This part fixes a dish mast to a building and lets it tilt. Work from the pivot axis, parallel to the wall.

The mast is a tube, 38.0 to 38.2 mm over its coat, with a 1.5 mm wall. It has a 47 degree bend: one leg is held in your part, the free leg carries the dish. Its square-cut tail ends 56 mm behind the pivot. It swings 50 degrees each way from square to the wall. The pivot is an M6 x 55 carriage bolt. Two M6 x 16 ones, 42 mm behind it, lock the tail: heads inside the tube, 14.2 mm flange nuts on your part. All necks are 6.4 mm square; the lock bolts' are 3 mm long.

The wall side takes 8 mm screws or two M6 U-bolts, 60 to 64 mm between legs, within 210 x 140 mm.

Design load, 205 mm out from the pivot and 365 mm above: 200 N down with 200 N level, any direction. Outdoors; 100,000 a year, cheaply.

At 100,000 a year a press tool pays, so I make the back and both ears from one 2 mm galvanised DX51D sheet, powder coated. With the 1.5 mm tube wall, 2 mm gives a 3.5 mm grip, longer than the 3 mm necks.

The tail's corner sweeps 59 mm, so the pivot stands 70 mm from the wall. The ears are 38.8 mm apart, which leaves room for the coat. Each has a 7 mm arc slot at 42 mm radius with blunt ends that stop the necks, and a 7 mm square hole that keeps the pivot bolt from turning.

The back is 183 x 125 mm, with 10 mm rims that stiffen its wide ends. A hole and a 13 mm slot at each end take the U-bolt's spread.

A wide curve, 23 mm, eases the stretch where the waist flares. All holes are pierced after forming, which would distort them. A slot end may yield in side wind.

The part in FreeCAD (millimetres):

```python
"""Wall plate. The back lies on z = 0 with its length along Y; the ears rise along Z.

The brief's datum, the pivot axis, runs along X at y = 0, z = 70.
"""

import FreeCAD as App
import Part
from FreeCAD import Vector
from math import cos, degrees, radians, sin, tan

TUBE_D = 38  # takes the dish clamps for 38 mm (1.5 inch) masts
BEND_ANGLE = 47
SQUARE, SQUARE_R = 7, 0.3  # takes the square neck of an M6 carriage bolt, ISO 8678 or DIN 603
LOCK_R = 42  # from the pivot to the lock bolts
SHEET = 2
PLATE_L, PLATE_W = 183, 125
INSIDE_R = 2 * SHEET
EAR_PLAY = 0.4  # a side, before the powder coat
EAR_X = TUBE_D / 2 + EAR_PLAY + SHEET  # outer face of an ear as pressed; tight nuts spring it onto the tube
WAIST_L, WAIST_R = 96, 23  # one curve at all heights
FLARE_ANGLE = 58
SHOULDER_R = 20
EAR_H, EAR_R = 85, 42
EAR_SLOPE = 59
RIM_H, RIM_BLEND_R, RIM_CORNER_R = 10, 30, 2
PIVOT_H = 70
SWING = BEND_ANGLE + 3  # each way from square to the wall, so that the free leg also passes plumb on a flat roof
ARC_SLOT_W, SLOT_CORNER_R = 7, 2.5  # blunt ends, for the lock bolts' square necks
SLOT_END = SWING + degrees(ARC_SLOT_W / 2 / LOCK_R)
SCREW_HOLE_D = 8.2  # 8 clear when coated
SCREW_PITCH_X, SCREW_PITCH_Y = 90, 166
CENTRE_PITCH = 103
U_BOLT_D, U_BOLT_SLOT_L = 6.6, 13  # a hole and a slot take each M6 or 1/4 inch U-bolt; 6.4 clear when coated, ISO 273
U_BOLT_SPAN, U_BOLT_PITCH = 62, 145

X, Z = Vector(1, 0, 0), Vector(0, 0, 1)


def edges_along(shape, axis, y=None):
    """The edges parallel to an axis; with y, only those at that distance either side of y = 0."""
    edges = [e for e in shape.Edges if abs(e.tangentAt(e.FirstParameter).dot(axis)) > 0.9999]
    if y is None:
        return edges
    return [e for e in edges if abs(abs(e.CenterOfMass.y) - y) < 0.1]


def plate_form(inset=0, run_on=10):
    """The hourglass body that the sheet follows: its outside, or with inset=SHEET its inside."""
    ear_x = EAR_X - inset
    side_x = PLATE_W / 2 - inset
    waist = WAIST_L / 2 + inset * tan(radians(FLARE_ANGLE / 2))
    shoulder = waist + (side_x - ear_x) / tan(radians(FLARE_ANGLE))
    end = PLATE_L / 2 + run_on - inset
    quarter = [(ear_x, waist), (side_x, shoulder), (side_x, end)]
    half = quarter + [(-x, y) for x, y in reversed(quarter)]
    points = [Vector(x, y, inset) for x, y in half + [(-x, -y) for x, y in half]]
    form = Part.Face(Part.makePolygon(points + points[:1])).extrude(Z * (EAR_H + run_on))
    form = form.makeFillet(WAIST_R + inset, edges_along(form, Z, waist))
    form = form.makeFillet(SHOULDER_R - inset, edges_along(form, Z, shoulder))
    back_edges = [
        e for e in form.Edges
        if abs(e.CenterOfMass.z - inset) < 0.1 and abs(e.CenterOfMass.y) < end - 0.1
    ]
    return form.makeFillet(INSIDE_R + SHEET - inset, back_edges)


def arc_point(radius, angle):
    """A point about the pivot, its angle in degrees from straight down."""
    return Vector(-PLATE_W, radius * sin(radians(angle)), PIVOT_H - radius * cos(radians(angle)))


apex = EAR_H - EAR_R + EAR_R / cos(radians(EAR_SLOPE))
toe = (apex - RIM_H) / tan(radians(EAR_SLOPE))
end = PLATE_L / 2

# Round ears run down into the stiffening rims; trimmed from the side, the flared edges slant
outline = [(-end, 0), (-end, RIM_H), (-toe, RIM_H), (0, apex), (toe, RIM_H), (end, RIM_H), (end, 0), (-end, 0)]
ear_form = Part.Face(Part.makePolygon([Vector(-PLATE_W, y, z) for y, z in outline])).extrude(X * (2 * PLATE_W))
ear_form = ear_form.makeFillet(EAR_R, edges_along(ear_form, X, 0))
ear_form = ear_form.makeFillet(RIM_BLEND_R, edges_along(ear_form, X, toe))
ear_form = ear_form.makeFillet(
    RIM_CORNER_R, [e for e in edges_along(ear_form, X, end) if e.CenterOfMass.z > RIM_H / 2]
)
plate = plate_form().cut(plate_form(SHEET)).common(ear_form)

# Arc slots and pivot holes
slot_inner, slot_outer = LOCK_R - ARC_SLOT_W / 2, LOCK_R + ARC_SLOT_W / 2
slot_outline = [
    Part.Arc(arc_point(slot_inner, -SLOT_END), arc_point(slot_inner, 0), arc_point(slot_inner, SLOT_END)),
    Part.LineSegment(arc_point(slot_inner, SLOT_END), arc_point(slot_outer, SLOT_END)),
    Part.Arc(arc_point(slot_outer, SLOT_END), arc_point(slot_outer, 0), arc_point(slot_outer, -SLOT_END)),
    Part.LineSegment(arc_point(slot_outer, -SLOT_END), arc_point(slot_inner, -SLOT_END)),
]
slot = Part.Face(Part.Wire([curve.toShape() for curve in slot_outline])).extrude(X * (2 * PLATE_W))
slot = slot.makeFillet(SLOT_CORNER_R, edges_along(slot, X))
# either ear keeps the pivot bolt from turning
pivot_hole = Part.makeBox(2 * PLATE_W, SQUARE, SQUARE, Vector(-PLATE_W, -SQUARE / 2, PIVOT_H - SQUARE / 2))
pivot_hole = pivot_hole.makeFillet(SQUARE_R, edges_along(pivot_hole, X))
plate = plate.cut(slot).cut(pivot_hole)

# Openings for wall screws and U-bolts
screw_points = [(x * SCREW_PITCH_X / 2, y * SCREW_PITCH_Y / 2) for x in (-1, 1) for y in (-1, 1)]
screw_points += [(0, -CENTRE_PITCH / 2), (0, CENTRE_PITCH / 2)]
for x, y in screw_points:
    plate = plate.cut(Part.makeCylinder(SCREW_HOLE_D / 2, SHEET, Vector(x, y, 0)))

for y in (-U_BOLT_PITCH / 2, U_BOLT_PITCH / 2):
    u_bolt_hole = Part.makeCylinder(U_BOLT_D / 2, SHEET, Vector(U_BOLT_SPAN / 2, y, 0))
    u_bolt_slot = Part.makeBox(
        U_BOLT_SLOT_L, U_BOLT_D, SHEET, Vector(-U_BOLT_SPAN / 2 - U_BOLT_SLOT_L / 2, y - U_BOLT_D / 2, 0)
    )
    u_bolt_slot = u_bolt_slot.makeFillet(SLOT_CORNER_R, edges_along(u_bolt_slot, Z))
    plate = plate.cut(u_bolt_hole).cut(u_bolt_slot)

result = plate
Part.show(result)
```
